A technician frees the front of a server rail from its rack post by pushing this piece back with a fingertip, at up to 30 N. It fits on the tang of a steel hook, 5.2 wide, 1.5 thick and 5.7 long, centred 6.8 mm behind the post flange, with a window 3.8 wide in the hook from 8.8 to 11.4 mm above this piece's underside; the hook turns 14° about a pivot 10 behind the flange and 29.8 above the underside. Behind the flange the rail's fixed channel lies 4.5 mm above the underside, at first no nearer than 3.4 mm to the server's side of the hook's middle; from 18 mm behind the flange's front face it reaches 4.3 mm past that middle on the side away from the server; a staked peg head 5 mm across, in line with the hook and centred 5.9 mm above the underside, stands out to 2.5 mm behind the flange's front face. The post's edge lies 7.1 mm to the server's side of the hook, the server's ear 13 mm ahead of the flange, moving slides 8.4 mm above the underside and the next rail 0.8 mm below it; 200,000 a year, up to 45 °C.

Acetal, moulded in one pull, gives a springy snap and a finger-friendly piece in one shot. A socket 6 mm high takes the tang. Beside it stands a snap arm whose barb reaches 0.7 mm into the hook's window; on the way in it bends by that much over 6 mm, a strain of 1.5 × 1.05 × 0.7 / 6² = 3%, which acetal stands once.

The finger passes the post's edge with 0.8 mm to spare and reaches 11 mm ahead of the flange, short of the ear. It ends in a slightly dished pad 6.5 mm square, whose top lies 7 mm above the underside, below the slides.

Turning the hook lowers the finger. So from 4 mm behind the flange forward its underside rises at 14°, and lies level when pressed; the lowest point then drops only 0.6 mm. The body is 3 mm thick, and a ribbed tail runs back to 33 mm.

The part in CadQuery (millimetres):

```python
"""Front release, with a ribbed tail beside the rail's channel."""

import cadquery as cq

OPENING = 450.85
COLUMNS = 465.1
PEG_OUT = (COLUMNS - OPENING) / 2
PLATE_T = 1.5
HOOK_SWING = 14
TANG_X, TANG_WIDTH, SOCKET, BARB_HEIGHT, BARB_WIDTH = 6.8, 5.2, 6, 9, 3
BARB_SIDE = [y - PLATE_T / 2 for y in (-0.13, -0.03, 0.7)]  # the snap arm's foot, neck and barb
RELEASE_T, RELEASE_FOOT, PAD = 3, (2.2, 11.6), 6.5
FRONT_PAD = (11, 7)
FINGER_ROOT = 4  # from here a release slopes up, to swing clear of the next unit


def outline(corners, radius):
    """A polygon with round corners; a corner's third number is its own radius."""
    sketch = cq.Sketch().polygon([c[:2] for c in [*corners, corners[0]]])
    for c in corners:
        r = (*c, radius)[2]
        if r > 0:
            corner = cq.selectors.NearestToPointSelector((c[0], c[1], 0))
            sketch = sketch.vertices(corner).fillet(r).reset()
    return sketch


def rounded(width, height, radius):
    """A rectangle with round corners."""
    return cq.Sketch().rect(width, height).vertices().fillet(radius).reset()


def under_finger():
    """The wedge that is left free under a release's finger."""
    return (
        cq.Workplane("XY")
        .box(40, 70, 15, centered=(False, True, False))
        .translate((-40, 0, -15))
        .rotate((0, 0, 0), (0, 1, 0), HOOK_SWING)
        .translate((FINGER_ROOT, 0, 0))
    )


def release(reach, pad, outer_edge):
    """Its finger passes the post's edge. x back from the flange's front face, y from the hook's middle toward the server, z up from the underside."""
    edge, (root, back) = PEG_OUT + 0.8, RELEASE_FOOT
    foot, neck, tip = BARB_SIDE
    plan = [(root, edge), (-reach, edge), (-reach, edge + PAD), (back - 4, edge + PAD, 4), (back, edge, 4), *outer_edge]
    arm = [(foot, RELEASE_T), (neck, BARB_HEIGHT), (tip, BARB_HEIGHT), (tip - 0.02, BARB_HEIGHT + 0.5),
           (neck - 0.2, BARB_HEIGHT + 2), (foot - 0.8, BARB_HEIGHT + 2), (foot - 1.2, RELEASE_T + 0.3, 0.6), (foot - 1.9, RELEASE_T)]
    ramp = [(TANG_X, RELEASE_T), (PAD - reach - 1, RELEASE_T), (PAD - reach - 1, RELEASE_T + 2.3)]
    pad_x, pad_y = PAD / 2 - reach, edge + PAD / 2

    body = cq.Workplane("XY").placeSketch(outline(plan, 1)).extrude(RELEASE_T)

    # socket for the hook's tang
    body = body.union(
        cq.Workplane("XY", origin=(TANG_X, 0.8, RELEASE_T))
        .placeSketch(rounded(TANG_WIDTH + 3.1, 3.2, 0.5))
        .extrude(SOCKET - RELEASE_T, taper=1)
    )
    body = body.cut(
        cq.Workplane("XY", origin=(TANG_X, -0.04, 0))
        .box(TANG_WIDTH + 0.1, -2 * foot - 0.08, SOCKET, centered=(True, True, False))
    )

    # the finger keeps its thickness as it rises
    body = body.union(
        cq.Workplane("XZ", origin=(0, pad_y, 0))
        .polyline(ramp)
        .close()
        .extrude(PAD / 2 - 0.5, both=True)
    )

    # the pad, hollow
    body = body.union(
        cq.Workplane("XY", origin=(pad_x, pad_y, RELEASE_T))
        .placeSketch(rounded(PAD, PAD, 1))
        .extrude(pad - RELEASE_T, taper=1)
    )
    body = body.cut(
        cq.Workplane("XY", origin=(pad_x, pad_y, pad))
        .placeSketch(rounded(PAD / 2, PAD / 2, 0.8))
        .extrude(2 * RELEASE_T - pad, taper=1)
    )
    body = body.cut(under_finger())

    # snap arm
    snap_arm = (
        cq.Workplane("YZ", origin=(TANG_X - BARB_WIDTH, 0, 0))
        .placeSketch(outline(arm, 0))
        .extrude(2 * BARB_WIDTH)
        .intersect(
            cq.Workplane("XY", origin=(TANG_X, 0, RELEASE_T))
            .rect(BARB_WIDTH + 0.2, 6)
            .extrude(BARB_HEIGHT, taper=1)
        )
    )
    return body.union(snap_arm)


(root, back), end, inside, outside = RELEASE_FOOT, 33, -4.6, -6.6
part = release(*FRONT_PAD, [(back, inside), (end, inside, 0.5), (end, outside, 0.5), (root, outside)])
rib = (
    cq.Workplane("XY", origin=((TANG_X + end) / 2, inside - 1, RELEASE_T))
    .placeSketch(rounded(end - TANG_X - 1, 1.6, 0.6))
    .extrude(2.5, taper=2)
)

result = part.union(rib)
```
